A jaw swings 26° on this pin in a steel fork. The fork's two sides are 3.5 mm thick each, with 5.00 mm reamed holes, 13.0 mm apart inside and 20.0 mm over the outside. Between them the jaw's bronze bush, 5.00 mm bore and 12.7 mm long, fills nearly the whole gap. With the jaw jammed on fixed work the bush pushes sideways with up to 5.3 kN. The pin must not turn in the fork, and the jaw shouldn't have more than about 0.03 mm of play on it. At the far end a 7 mm collar is drawn against both pin and fork by an M2 bolt that reaches 4.3 mm in. There's wet grit about, and the pin has to come out for service. 600 a year.

Bending settles this one. Each end carries 2.65 kN, with about 5.1 mm of effective lever to the middle, so the moment is 13.5 N m. On a 4.97 mm shank that is 1,100 MPa. Stainless 420 in its tempered state would bend, so the pin is turned, hardened and then ground; the margin is thin and wants a test.

The shank is 4.97 mm, which gives the 0.03 mm of play in the bush. Under the head, the first 3 mm or so is 5.02 mm, a light press in the fork's near side. That stops the pin turning, and it can still be tapped out.

The 7 mm head is 1 mm thick. The pin is 20.0 mm long under it, exactly the fork's width, so the collar seats on pin and fork together and keeps the fork from spreading. The M2 thread is 5 mm deep and is cut before hardening.

The model, in FreeCAD:

```python
"""Pivot pin."""

from math import radians, tan

import FreeCAD as App
import Part
from FreeCAD import Vector

PITCH = {1.6: 0.35, 2: 0.4, 2.5: 0.45, 3: 0.5, 4: 0.7}
TAP_DRILL = {1.6: 1.25, 2: 1.6, 2.5: 2.05, 3: 2.5, 4: 3.3}
DRILL_POINT = 140
EDGE = 0.3
JAW_T = 6
HOLDER_T = 3
PIVOT_D = 5
SHIM_T = 0.5
JAW_PLAY = 0.01
PIVOT_FIT, PIVOT_NECK_FIT, PIVOT_NECK_L = 0.03, 0.02, 3.3  # a pivot pin's neck is pressed into the frame, so that it can't turn
PIN_HEAD_D, PIN_HEAD_T, PIN_TAP_DEPTH = 7, 1, 5
PLATE_T = 1.5
FORK_Y = JAW_T / 2 + HOLDER_T + SHIM_T + JAW_PLAY
DOUBLER_T = 2
DOUBLER_Y = FORK_Y + PLATE_T + DOUBLER_T


def section(corners):
    """The half section (r, z) of a turned piece."""
    points = [Vector(r, 0, z) for r, z in corners]
    return Part.Face(Part.makePolygon(points + points[:1]))


def drilled(d, depth):
    """A blind hole down from the origin, with the drill's point."""
    point = d / 2 / tan(radians(DRILL_POINT / 2))
    profile = section([(0, 0), (0, -depth - point), (d / 2, -depth), (d / 2, 0)])
    return profile.revolve(Vector(0, 0, 0), Vector(0, 0, 1), 360)


def drill_depth(size, depth):
    return depth + 2 * PITCH[size]


def tapped(size, depth):
    """A blind tapped hole down from the origin."""
    hole = drilled(TAP_DRILL[size], drill_depth(size, depth))
    thread = Part.makeCylinder(size / 2, depth, Vector(0, 0, -depth))
    return hole.fuse(thread).removeSplitter()


def pin_section(shank, head_d=PIN_HEAD_D, head_t=PIN_HEAD_T):
    r, length = shank[-1]
    return [(0, -head_t), (head_d / 2 - EDGE, -head_t), (head_d / 2, EDGE - head_t), (head_d / 2, 0), *shank[:-1],
            (r, length - EDGE), (r - EDGE, length), (0, length)]


PIVOT_R, PIVOT_NECK_R = (PIVOT_D - PIVOT_FIT) / 2, (PIVOT_D + PIVOT_NECK_FIT) / 2
PIVOT_PIN = pin_section([(PIVOT_NECK_R, 0), (PIVOT_NECK_R, PIVOT_NECK_L - EDGE), (PIVOT_R, PIVOT_NECK_L), (PIVOT_R, 2 * DOUBLER_Y)])
corners = PIVOT_PIN

piece = section(corners).revolve(Vector(0, 0, 0), Vector(0, 0, 1), 360)
piece = piece.cut(tapped(2, PIN_TAP_DEPTH).translated(Vector(0, 0, corners[-1][1])))

result = piece
Part.show(result)
```
